Inside a generator's fuel cap, a spring has to hook under the filler neck and pull the cap onto its rubber seal.

- The neck's mouth is 55 mm. Two opposite lugs, 17 mm wide, reach inward to a 48 mm bore. The part must drop past them and, after a quarter turn clockwise, sit beneath.
- In the middle of each lug's underside a dimple stands 0.3 mm down, at 25.5 mm radius. The part should click over it when shut.
- It is screwed up against two bosses, 9 mm across and 14 mm apart, with 4.2 mm tapping screws. The bosses' ends lie 0.5 mm above the lugs' undersides, so the part is bent by that much when shut.
- Behind the trailing side of each end, a stop rib of the cap comes down past the part, 8.5 mm from its lengthwise centre line. The part must stay clear of it.
- Pull on the seal: at least 50 N in total.
- Gasoline vapour and damp; thousands of openings.
- 40,000 a year.

The cap's pull comes from only 0.5 mm of bending, so the part is a leaf spring with two arms, stamped from 0.8 mm spring steel strip. I estimate about 80 N in all, to be tested.

It is 54 mm long: it passes the 55 mm mouth and still reaches 3 mm under each lug. The arms taper from 26 mm wide near the screws to about 10 mm, which spreads the bending. Riding over a dimple bends an arm 0.8 mm. Over a free length of 20 mm that gives 1.5 x 206,000 x 0.8 x 0.8 / 20² = 490 MPa, far below the strip's strength of 1,400.

The leading edge of each end slopes down at 12 degrees, so it slides under its lug. A 3.8 mm notch in each tip takes the dimple and gives the click. Two 4.5 mm holes fit the screws. After zinc plating the bar is baked, because hydrogen makes hard steel brittle.

The part in FreeCAD (millimetres):

```python
"""Cap bar. Leaf spring that draws the cap onto its seal: a ramp leads each end under a lug, and a notch takes the lug's dimple."""

import FreeCAD as App
import Part
from FreeCAD import Vector
from math import cos, radians, sin, tan

M4_HOLE = 4.5
CAP_SCREWS = 14
DIMPLE_R = 25.5
CAP_BAR_L = 54
CAP_BAR_T = 0.8
CAP_BAR_LEAD = 12


def polar(r, angle):
    return r * cos(radians(angle)), r * sin(radians(angle))


t, root, (y, z) = CAP_BAR_T, 18, polar(10, CAP_BAR_LEAD)
arm = [(4, -13), (root, -3.5), (root, 7), (4, 13)]
corners = [Vector(u, v, 0) for u, v in arm + [(-u, -v) for u, v in arm]]
plate = Part.Face(Part.makePolygon(corners + corners[:1])).extrude(Vector(0, 0, -t))

# Section of the ramp: r is the inside radius of its bend
r = 4 * t
c, s = polar(1, CAP_BAR_LEAD)
c_mid, s_mid = polar(1, CAP_BAR_LEAD / 2)
bend = -5 + (r + t) * tan(radians(CAP_BAR_LEAD / 2))
top = [
    Vector(root, 7, 0),
    Vector(root, bend, 0),
    Vector(root, bend - (r + t) * s_mid, (r + t) * (c_mid - 1)),
    Vector(root, bend - (r + t) * s, (r + t) * (c - 1)),
    Vector(root, -5 - y, -z),
]
bottom = [
    Vector(root, -5 - y + t * s, -z - t * c),
    Vector(root, bend - r * s, r * c - (r + t)),
    Vector(root, bend - r * s_mid, r * c_mid - (r + t)),
    Vector(root, bend, -t),
    Vector(root, 7, -t),
]
section = [
    Part.LineSegment(top[0], top[1]),
    Part.Arc(top[1], top[2], top[3]),
    Part.LineSegment(top[3], top[4]),
    Part.LineSegment(top[4], bottom[0]),
    Part.LineSegment(bottom[0], bottom[1]),
    Part.Arc(bottom[1], bottom[2], bottom[3]),
    Part.LineSegment(bottom[3], bottom[4]),
    Part.LineSegment(bottom[4], top[0]),
]
ramp = Part.Face(Part.Wire([e.toShape() for e in section])).extrude(
    Vector(CAP_BAR_L / 2 - root, 0, 0)
)

# Notch, round at its inner end and open at the end of the bar
w = 3.8 / 2
inner, outer = DIMPLE_R - 2, DIMPLE_R + 4
a, b = Vector(inner + w, w, 0), Vector(inner + w, -w, 0)
d, e = Vector(outer, -w, 0), Vector(outer, w, 0)
outline = [
    Part.Arc(a, Vector(inner, 0, 0), b),
    Part.LineSegment(b, d),
    Part.LineSegment(d, e),
    Part.LineSegment(e, a),
]
notch = Part.Face(Part.Wire([g.toShape() for g in outline])).extrude(Vector(0, 0, -t))

centre, axis = Vector(0, 0, 0), Vector(0, 0, 1)
result = plate.multiFuse([ramp, ramp.rotated(centre, axis, 180)])
result = result.common(Part.makeCylinder(CAP_BAR_L / 2, 6, Vector(0, 0, -5)))
result = result.cut(notch).cut(notch.rotated(centre, axis, 180))
for v in (-CAP_SCREWS / 2, CAP_SCREWS / 2):
    result = result.cut(Part.makeCylinder(M4_HOLE / 2, t, Vector(0, v, -t)))
result = result.removeSplitter()

Part.show(result)
```
